- Upright at the corner of a cargo basket. It holds up the side's top rail, and a drop gate is latched to it.
- Datum: the top face of the basket's 25 mm square sill.
- Top rail: 25 mm square, centre line 229.5 mm above the datum, its end cut at 45 degrees.
- Latch: a block on the post's outer side holds a sliding pin 197 mm above the datum.
- The gate shuts against the post's face toward the vehicle's end, over 2 mm pads.
- Load: 1 kN at the pin, along the vehicle, when crates lean on the gate on a 30 degree slope and the vehicle jolts.
- Outdoor use; knocks from crates.
- 8,000 a year.

Crates leaning on the gate try to bend the post over at the sill. I leave out the top rail's help and treat the post as free-standing: 1 kN x 197 mm = 197 N m. Square tube of 25 x 25 x 1.5 mm then sees about 198 MPa, below the 235 MPa of S235. The rail braces it further in practice. A 1 mm wall would pass yield on the same sum, so 1.5 mm is as light as I go.

The 25 mm width matches the top rail, so their faces are flush, and pads and latch block have flat seats.

The foot is sawn square and stands on the sill. The top has a 45 degree mitre to meet the rail's, which closes both tubes against rain and leaves no open end to catch a crate. Length on the centre line is 229.5 mm. Two saw cuts finish the piece.

The model, in build123d:

```python
"""Corner post. The origin is at half its length, so the sill's top face lies at z = -114.75; +x faces the vehicle's end. SILL_Z and TOP_Z are the heights of the sill's and top rail's centre lines above the ground."""

import math
from build123d import *

BASKET_TUBE = (25, 25, 1.5)
TUBE_CORNER = 1.5  # outside corner radius, in walls
SILL_Z = 522.5
TOP_Z = 764.5
TUBE = BASKET_TUBE[0]
SILL_TOP = SILL_Z + TUBE / 2
CUT = Mode.SUBTRACT


def tube_corner(wall, radius=None):
    return radius or TUBE_CORNER * wall


section = BASKET_TUBE
length = TOP_Z - SILL_TOP
start = 0
end = 45

w, h, *wall = section
with BuildPart() as stock:
    with BuildSketch():
        if wall:
            RectangleRounded(w, h, tube_corner(*wall))
            RectangleRounded(w - 2 * wall[0], h - 2 * wall[0], tube_corner(*wall) - wall[0], mode=CUT)
        else:
            Rectangle(w, h)
    extrude(amount=length / 2 + w, both=True)
    for way, mitre in ((-1, start), (1, end)):
        split(bisect_by=Plane((0, 0, way * length / 2), z_dir=(math.tan(math.radians(mitre)), 0, -way)))

result = stock.part
```
